Holds an upright curved blade on top of an aluminium knife carrier. Datum: midway between two upright knife pins 80 mm apart; rearward is positive.
- Blade: hard steel, 8 mm thick and 80 mm high, inner face on a 114 mm radius centred at -142.5 mm. It spans 60 mm to each side.
- Carrier roof: flat, from -22 mm to 60 mm. It has two M8 threads at 19 mm, 14 mm either side of the middle.
- The knife pins end flush with the roof, with M10 threads. They need something above to hang from: they are plain, 20 mm thick, and slide freely in bores of the roof and of a floor 52 mm below it.
- Loads: 8.7 kN down on the blade's edge, or 3.1 kN rearward from the bark, 35 mm up the blade.
- Branches sweep past from above, so nothing should stand out beyond the blade's ends.
- Outdoors; 40 a year.

The middle of the blade's edge stands 6.5 mm ahead of the roof, so a branch tries to tip it forward. The foot is a flat plate that reaches back far enough to be held down.

The front edge is cut to the blade's 114 mm radius, and the blade is welded on top, flush with it. A half width of 55 mm keeps the foot behind the blade's 60 mm.

At the roof's edge the branch bends the plate with 8.7 kN × 6.5 mm = 57 N m. The bark's push makes 109 N m at the blade. Over 110 × 8² / 6 = 1,173 mm³ that is 48 and 93 MPa. Near the blade's ends the branch's lever grows to 24 mm and the stress to about 180 MPa, so 8 mm of S355 is enough, and it welds well to the blade.

Two 11 mm holes take the screws into the knife pins. These hang from the foot. They would slide up with it, so they don't hold it down; but screwed tight against it, they can't tilt in their bores, and so keep it from tipping. A narrower tab runs on to two 9 mm holes for the M8 screws, which hold the foot down 41 mm behind the roof's edge. Against a branch the two together take at most 57 N m / 41 mm = 1.4 kN, or 5.1 kN near the blade's ends. The plate is only laser-cut, with no machining.

The part in CadQuery (millimetres):

```python
"""Centre blade foot. It lies wholly in the lee of the blade. The knife pins hang from it, and keep it from tipping.

x runs rearward, and the brief's datum, midway between the pins, lies at x = 130; z = 0 is the underside, on the carrier's roof.
"""

import cadquery as cq

FIXED_P = 101.5
FIXED_R = 114
FOOT_T, FOOT_HALF, FOOT_TAB = 8, 55, 10
GEAR_M = 2.5
KNIFE_Z = 17
PINION_Z = 19
GEAR_CENTRES = GEAR_M * (KNIFE_Z + PINION_Z) / 2
BUSH = (20, 23, 16.5, 30, 1.5)
PIVOT_D = BUSH[0]  # of the knife pins
ACTUATOR_SCREWS = [(a, b) for a in (-26, 26) for b in (-26, 26)]
UPPER_PIVOT_P, UPPER_Q = 130, 40
UPPER_ACTUATOR_P = UPPER_PIVOT_P + GEAR_CENTRES
FOOT_SCREWS = [(UPPER_ACTUATOR_P + ACTUATOR_SCREWS[0][0], s * (UPPER_Q + ACTUATOR_SCREWS[0][1])) for s in (-1, 1)]  # over the M8 threads in the carrier's roof
CLEAR = {4: 4.5, 5: 5.5, 6: 6.6, 8: 9, 10: 11, 12: 13}


def plate(corners, thickness):
    """A flat plate through corners (x, y) or (x, y, radius)."""
    body = cq.Workplane("XY").polyline([c[:2] for c in corners]).close().extrude(thickness)
    for x, y, radius in [c for c in corners if len(c) == 3]:
        corner = cq.selectors.NearestToPointSelector((x, y, thickness / 2))
        body = body.edges("|Z").edges(corner).fillet(radius)
    return body


p, q = FOOT_SCREWS[1]
half = [(FIXED_P - 30, FOOT_HALF), (UPPER_PIVOT_P + PIVOT_D / 2 + 3, FOOT_HALF, 12), (UPPER_PIVOT_P + PIVOT_D / 2 + 3, UPPER_Q - 8, 5), (p + FOOT_TAB, q + 6, 8)]
blade = cq.Workplane("XY").center(FIXED_P - FIXED_R, 0).circle(FIXED_R).extrude(FOOT_T)
foot = (
    plate(half + [(c[0], -c[1], *c[2:]) for c in half[::-1]], FOOT_T)
    .cut(blade)
    .faces(">Z").workplane(origin=(0, 0, 0))
    .pushPoints([(UPPER_PIVOT_P, -UPPER_Q), (UPPER_PIVOT_P, UPPER_Q)])
    .hole(CLEAR[10])
    .faces(">Z").workplane(origin=(0, 0, 0))
    .pushPoints(FOOT_SCREWS)
    .hole(CLEAR[8])
)

result = foot
```
